- Two circuit boards lie one above the other in a small robot. This part holds them apart at one rear corner screw.
- Datum: the lower board's top face, on the screw's axis.
- The upper board's underside must sit at 11 mm. A socket 8.5 mm high and a header 2.5 mm high mate between the boards and have to close fully.
- An M2.5 screw passes through both boards, in 2.7 mm holes, into an insert below.
- The nearest board edge is 3.5 mm from the axis.
- Clamping force: up to 300 N. Indoors, dry.
- Needed: four a year.

Length is the size that matters. Too long, and the connector doesn't close; too short, and the screw bends the boards. So the piece is turned from aluminium bar and its parted end is faced to 11 mm.

The bore is 2.7 mm, the same as the boards' holes, so the screw passes freely. An outside diameter of 5 mm stays 1 mm inside the nearest board edge.

Both outer edges are broken by 0.2 mm, which leaves a bearing ring from 2.7 to 4.6 mm. At 300 N the pressure is 300 / 10.9 = 28 MPa, low for the aluminium. It has no thread: the insert below already takes the screw.

CAD program (build123d, mm):

```python
"""Spacer. Between the lower and the upper board"""

from build123d import *

SCREW_HOLE = 2.7
SOCKET_H = 8.5
HEADER_H = 2.5
BOARD_GAP = SOCKET_H + HEADER_H


def half_section(*points):
    """The outline (radius, z) of a round piece."""
    with BuildSketch(Plane.XZ) as sketch:
        Polygon(*points, align=None)
    return sketch.sketch


def knob(d, near, far, edge=0.3):
    """Outline of a plain cylinder's outside with both edges broken."""
    way = 1 if far > near else -1
    return [(d / 2 - edge, near), (d / 2, near + way * edge), (d / 2, far - way * edge), (d / 2 - edge, far)]


with BuildPart() as part:
    revolve(half_section((SCREW_HOLE / 2, 0), *knob(5, 0, BOARD_GAP, 0.2), (SCREW_HOLE / 2, BOARD_GAP)), Axis.Z)

result = part.part
```
